Please design the piece that grips the work on our small vacuum gripper. It hangs on a nipple and seals against the part on a circle of nominally 10 mm.

Take the nipple's flat shoulder as datum, measuring down its axis. A 4 mm stem runs from 0 to 2 mm and a 6 mm head with a chamfered edge from 2 to 4 mm, with a 2 mm air bore through both. The piece goes on and off by hand, without tools or glue, and must seal there. Everything has to fit within 9 mm of the shoulder.

At 0.6 bar below atmosphere it must hold 4 N on a flat face, and stay on the nipple at that pull. Faces may be 5 degrees out of square, 1 mm off in height, or domed to 15 mm radius. Expect oil and 0 to 60 °C. We need 100,000 a year, cheaply.

Holding 4 N at 0.06 N/mm² takes a sealed ring of 9.2 mm, so a 10.2 mm lip may draw in by only 1 mm on the diameter. The skirt is therefore about 1.5 mm thick at its root, round a flat middle of just 3 mm. The hollow is 1.3 mm deep, enough for the height error on a flat face or for the 0.9 mm crown of a 15 mm dome, but not for both at once.

NBR of 60 Shore A resists the oil and stretches over the head. The 3.9 mm bore and 5.8 mm chamber grip the nipple, and a 2.25 mm ledge, squeezed into 2 mm, seals and carries the pull. A 6.2 mm waist with rounded corners lets the lip tilt.

The cup is compression moulded in one piece, 7.5 mm high. The mould parts at the collar's top edge and at the 10.7 mm rim, so no flash crosses the sealing cone. One pin forms the socket and the 2 mm throat, and the rubber stretches off it. The 4 N grip has little reserve and must be tested.

The part in build123d (millimetres):

```python
"""Cup, lip down: z = 0 is the lip plane, and the top face at z = HEIGHT meets the nipple's shoulder."""

import math
from build123d import *

HEIGHT = 7.5
COLLAR_D = 8.4
COLLAR_H = 4.25  # from the top face to the corner of the shoulder, before rounding
COLLAR_EDGE_R = 1
SHOULDER_ANGLE = 25  # underside of the collar
NECK_D = 6.2
NECK_R = 0.3
BEAD_D = 6.6  # faint ring where the neck meets the skirt
BEAD_H = 0.05
BEAD_R = 0.3
SKIRT_ANGLE = 41  # its back, to the lip plane
RIM_D = 10.7  # the mould parts here, clear of the sealing face
LIP_T = 0.35  # height of the blunt edge
CONTACT_D = 10.2  # sealing edge under the rim, nominal size 10
STROKE = 1.3  # depth of the hollow
CEILING_D = 3  # flat middle that ends the stroke; the thick root round it keeps the lip from being drawn in
CEILING_R = 0.5  # blend into the sealing cone
THROAT_D = 2  # air way, as wide as the bore of nipple and tube
STEM_D = 4
STEM_L = 2  # from shoulder to head
HEAD_D = 6
SPIGOT_L = 4  # from shoulder to tip
BORE_D = STEM_D - 0.1
MOUTH_R = 0.2  # lead-in for the nipple's head
LEDGE_T = STEM_L + 0.25  # squeezed 11% between head and shoulder
CHAMBER_D = HEAD_D - 0.2  # press fit on the head
CHAMBER_R = 0.5  # corner of the chamber's floor
LEDGE_R = 0.25  # root of the ledge, against tearing


def rise(outer_d, inner_d, angle):
    """Height of a cone between two diameters."""
    return (outer_d - inner_d) / 2 * math.tan(math.radians(angle))


SHOULDER_Z = HEIGHT - COLLAR_H
NECK_TOP_Z = SHOULDER_Z - rise(COLLAR_D, NECK_D, SHOULDER_ANGLE)
NECK_FOOT_Z = LIP_T + rise(RIM_D, NECK_D, SKIRT_ANGLE)
BEAD_Z = LIP_T + rise(RIM_D, BEAD_D, SKIRT_ANGLE)
LEDGE_Z = HEIGHT - LEDGE_T
FLOOR_Z = HEIGHT - SPIGOT_L


def ring(builder, d, z):
    """The round edge of diameter d at height z."""
    circles = builder.edges().filter_by(GeomType.CIRCLE)
    return min(circles, key=lambda edge: math.hypot(edge.radius - d / 2, edge.arc_center.Z - z))


with BuildPart() as cup:
    # Lip, skirt, neck and collar
    with BuildSketch(Plane.XZ):
        Polygon(
            (0, 0),
            (CONTACT_D / 2, 0),
            (RIM_D / 2, LIP_T),
            (NECK_D / 2, NECK_FOOT_Z),
            (NECK_D / 2, NECK_TOP_Z),
            (COLLAR_D / 2, SHOULDER_Z),
            (COLLAR_D / 2, HEIGHT),
            (0, HEIGHT),
            align=None,
        )
    revolve(axis=Axis.Z)
    fillet(ring(cup, COLLAR_D, SHOULDER_Z), COLLAR_EDGE_R)
    fillet([ring(cup, NECK_D, NECK_FOOT_Z), ring(cup, NECK_D, NECK_TOP_Z)], NECK_R)

    # Ring at the foot of the neck
    with BuildSketch(Plane.XZ):
        with Locations(Location((BEAD_D / 2, BEAD_Z), -SKIRT_ANGLE)):
            with Locations((0, BEAD_H - BEAD_R)):
                Circle(BEAD_R)
    revolve(axis=Axis.Z)

    # Suction hollow
    Cone(CONTACT_D / 2, CEILING_D / 2, STROKE, align=(Align.CENTER, Align.CENTER, Align.MIN), mode=Mode.SUBTRACT)
    fillet(ring(cup, CEILING_D, STROKE), CEILING_R)

    # Entry bore and throat
    with Locations((0, 0, HEIGHT)):
        CounterBoreHole(THROAT_D / 2, BORE_D / 2, LEDGE_T)
    fillet(ring(cup, BORE_D, HEIGHT), MOUTH_R)

    # Retaining chamber
    with BuildSketch(Plane.XY.offset(FLOOR_Z)):
        Circle(CHAMBER_D / 2)
    extrude(amount=LEDGE_Z - FLOOR_Z, mode=Mode.SUBTRACT)
    fillet(ring(cup, CHAMBER_D, FLOOR_Z), CHAMBER_R)
    fillet(ring(cup, CHAMBER_D, LEDGE_Z), LEDGE_R)

result = cup.part
```
